Two buttons on a static eliminator's panel set frequency and balance. Each passes a finger's push to a tact switch on the board behind the panel. They must not fall out, and must not be pressed by something flat leaning on the panel.

Take the top of the switch's plunger as zero, outward positive. The plunger is 2.5 mm across, needs 1.6 N and travels 0.25 mm. The panel wall's inner face is at 1.35 mm, and the outer surface, film included, at 3.7 mm. The hole through both is 6.8 mm. The buttons' centres are 11 mm apart, and they go in from inside before the board. V-0 plastic; 20,000 a year.

The switch returns the key, so the key needs no spring, only a way to stay in. A flange 8 mm across behind the 6.8 mm hole gives 0.6 mm of overlap all round. It is 0.9 mm thick, which leaves about 0.4 mm of free lift below the wall, so the key never preloads the switch.

The button is 6.5 mm across, with 0.15 mm clearance on each side. Its top stands 3.2 mm above the plunger, 0.5 mm below the panel's surface, so a flat object can't press it. A 0.4 mm radius softens the edge under the finger.

It is a plain round piece in PC-ABS V0, drafted outward from the flange, so one mould half forms the whole shape without slides.

CAD program (OpenSCAD, mm):

```openscad
// Key.

$fn = 96;

KEY_HOLE = 6.8;
KEY_FLANGE = 8;
KEY_FLANGE_T = 0.9;
KEY_H = 3.2;
KEY_FILLET = 0.4;

r = KEY_HOLE / 2 - 0.15;

// Rounded top edge, tangent to the tapered wall and the top face
taper = atan(0.03 / (KEY_H - KEY_FLANGE_T));
fillet_z = KEY_H - KEY_FILLET;
fillet_x = r - (fillet_z - KEY_FLANGE_T) * tan(taper) - KEY_FILLET / cos(taper);
steps = 24;

top_edge = [
    for (i = [0 : steps])
        let (a = taper + (90 - taper) * i / steps)
            [fillet_x + KEY_FILLET * cos(a), fillet_z + KEY_FILLET * sin(a)]
];

// Revolves an outline of (radius, height) about z.
module turned(outline) {
    rotate_extrude()
        polygon(outline);
}

turned(concat(
    [
        [0, 0],
        [KEY_FLANGE / 2, 0],
        [KEY_FLANGE / 2 - 0.02, KEY_FLANGE_T],
        [r, KEY_FLANGE_T]
    ],
    top_edge,
    [[0, KEY_H]]
));
```
